- Fixed part of a flooded thruster motor: carries stator and bearings, and comes off for service. 6,000 a year.
- Datum: mounting face z = 0, on the rotor's axis.
- Mount: M3 threads at radius 18, at 210° and 330°; two guide holes, 2.5 across, at (±10.7, -8.8), either 5.3 deep or right through a 4.5 mm plate.
- Two flanged sleeve bearings, 5.54 outside for a press fit in a 5.5 bore, have their flanges seated at z = 6 and z = 22.5. A washer and clip turn below the lower one, down to z = 3.6.
- Stator: bore 10.06, z = 11.5 to 20; coils from z = 9.
- Ring magnet 28 x 24 x 1.5 at z = 7.5. The rotor, 28.5 across, starts at z = 10.
- A rubber plug, 7 across with a flat toward -y, sits at x = +8.7 or -8.7, depending on the thruster. Its back lies at z = 6.5; its pins reach z = -3.5. The screws squeeze it from 7.6 to 6.5 long; before that its pins reach z = -4.05. On the vertical thruster only the leads pass there; they leave the cup toward -y, along the mounting face.
- Thrust 14 N both ways, torque 0.11 Nm; salt water and sand.

Both bearings must share one line, so cup and bearing tube are a single moulding. Glass-filled PBT takes up little water and keeps its bore. Mould pins enter the bore from both ends and could leave a step where they meet. It is therefore moulded 0.4 mm small and reamed through to 5.5 mm in one pass.

The tube is just under 10 mm outside for the stator, which rests on a shoulder at z = 11.5. A ledge takes the ring magnet. The cup is hollow to z = 6, which gives washer and clip their room.

Two dowels, 2.4 mm thick and 5 mm long, are part of the moulding. They enter their holes 0.95 mm before the pins of the unsqueezed plug reach their sockets. By then they hold the motor within 0.3 mm sideways, and the sockets' mouths take pins that are 0.5 mm off, so the pins can't be bent.

The plug may sit on either side, so both sides have the same hole, seat and key. Leads use one hole and water flushes through the other. A notch in the cup's rim, 8 mm wide and 3.5 mm high, lets the vertical thruster's leads out toward -y. Two ears, 4 mm thick, take the screws outside the rotor's edge, within reach of a driver.

The model, in build123d:

```python
"""Motor base. Cup, bearing tube, two ears and two dowels in one moulding."""

import math
from build123d import *

DRAFT = 0.6
MOTOR_PLUG_D = 7
MOTOR_PLUG_SEAT = 0.5
LEAD_HOLE = 5.2
MOTOR_PLUG_FLAT = 2.8
MOTOR_PLUG_KEY = (2.6, 1.1, 2)
BASE_R, BASE_HOLLOW, BASE_HEIGHT, TUBE_D, TUBE_TOP = 14.5, 6, 8, 10, 22.5
EAR_R, EAR_ANGLES, EAR_THICK, LEAD_R = 18, (210, 330), 4, 8.7
DOWEL_AT, DOWEL_D, DOWEL_LENGTH = (10.7, -8.8), 2.4, 5  # two dowels guide the motor before its pins touch
BUSH_D = 5.5


def tan(angle):
    return math.tan(math.radians(angle))


def polar(radius, angle):
    return radius * math.cos(math.radians(angle)), radius * math.sin(math.radians(angle))


def turned(*profile):
    """A solid of revolution about z, from its corners (radius, z)."""
    with BuildPart() as solid:
        with BuildSketch(Plane.XZ):
            Polygon(*profile, align=None)
        revolve(axis=Axis.Z)
    return solid.part


def pin(diameter, low, high):
    return turned((0, low), (diameter / 2, low), (diameter / 2, high), (0, high))


def post(diameter, foot, top):
    """A boss or pin along z, which has this diameter at its top and grows toward its foot."""
    return turned((0, foot), (diameter / 2 + abs(top - foot) * tan(1), foot), (diameter / 2, top), (0, top))


def tapered(xs, ys, start, end):
    """A block between two heights, which has these limits in x and y at the first and grows toward the second."""
    with BuildPart() as block:
        for z, more in ((start, 0), (end, abs(end - start) * tan(DRAFT))):
            with BuildSketch(Plane.XY.offset(z)), Locations((sum(xs) / 2, sum(ys) / 2)):
                Rectangle(abs(xs[1] - xs[0]) + 2 * more, abs(ys[1] - ys[0]) + 2 * more)
        loft(ruled=True)
    return block.part


EARS = [polar(EAR_R, a) for a in EAR_ANGLES]
DOWELS = [(way * DOWEL_AT[0], DOWEL_AT[1]) for way in (-1, 1)]


def plug_seat():
    """Takes the back of a motor plug, below z = 0; its flat lies toward -y."""
    return split(pin(MOTOR_PLUG_D + 0.1, -MOTOR_PLUG_SEAT, 1), Plane.XZ.offset(MOTOR_PLUG_FLAT + 0.05), Keep.BOTTOM, Mode.PRIVATE)


def plug_key():
    """Stands on that flat."""
    with BuildPart() as key, Locations((0, -MOTOR_PLUG_FLAT - 0.05)):
        Box(*MOTOR_PLUG_KEY, align=(Align.CENTER, Align.MAX, Align.MIN))
    return key.part


def base_notch():
    return tapered((-4, 4), (-BASE_R - 1, -11), 3.5, -1)


bore = BUSH_D

with BuildPart() as base:
    with BuildSketch():
        for angle in EAR_ANGLES:
            with Locations(polar(EAR_R - 2.25, angle)):
                SlotCenterToCenter(4.5, 7.4, rotation=angle)
    extrude(amount=EAR_THICK, taper=1)
    add(turned((0, 0), (BASE_R, 0), (BASE_R - 0.14, BASE_HEIGHT - 0.5), (11.95, BASE_HEIGHT - 0.5), (11.95, BASE_HEIGHT), (TUBE_D / 2 + 0.55, BASE_HEIGHT),
               (TUBE_D / 2 + 0.5, 11.5), (TUBE_D / 2 - 0.04, 11.5), (TUBE_D / 2 - 0.14, TUBE_TOP - 0.3), (TUBE_D / 2 - 0.4, TUBE_TOP), (0, TUBE_TOP)))
    add(post(2 * BASE_R - 4, 0, BASE_HOLLOW), mode=Mode.SUBTRACT)
    mouth, lead_in = BUSH_D / 2 + 0.3, (BUSH_D - bore) / 2 + 0.3
    add(turned((0, BASE_HOLLOW), (mouth, BASE_HOLLOW), (bore / 2, BASE_HOLLOW + lead_in), (bore / 2, TUBE_TOP - lead_in), (mouth, TUBE_TOP), (0, TUBE_TOP)), mode=Mode.SUBTRACT)
    with GridLocations(2 * LEAD_R, 0, 2, 1):  # the leads pass through one, and water flushes through the other
        seat = Pos(0, 0, BASE_HOLLOW) * Rot(0, 180, 0)
        add([pin(LEAD_HOLE, 0, BASE_HEIGHT + 0.1), seat * plug_seat()], mode=Mode.SUBTRACT)
        add(seat * plug_key())
    with Locations(*DOWELS):
        add(turned((0, -DOWEL_LENGTH), (DOWEL_D / 4, -DOWEL_LENGTH), (DOWEL_D / 2 - 0.04, 1 - DOWEL_LENGTH), (DOWEL_D / 2, 0), (0, 0)))
    add(base_notch(), mode=Mode.SUBTRACT)
    add([Pos(at) * pin(3.4, 0, EAR_THICK) for at in EARS], mode=Mode.SUBTRACT)

result = base.part
```
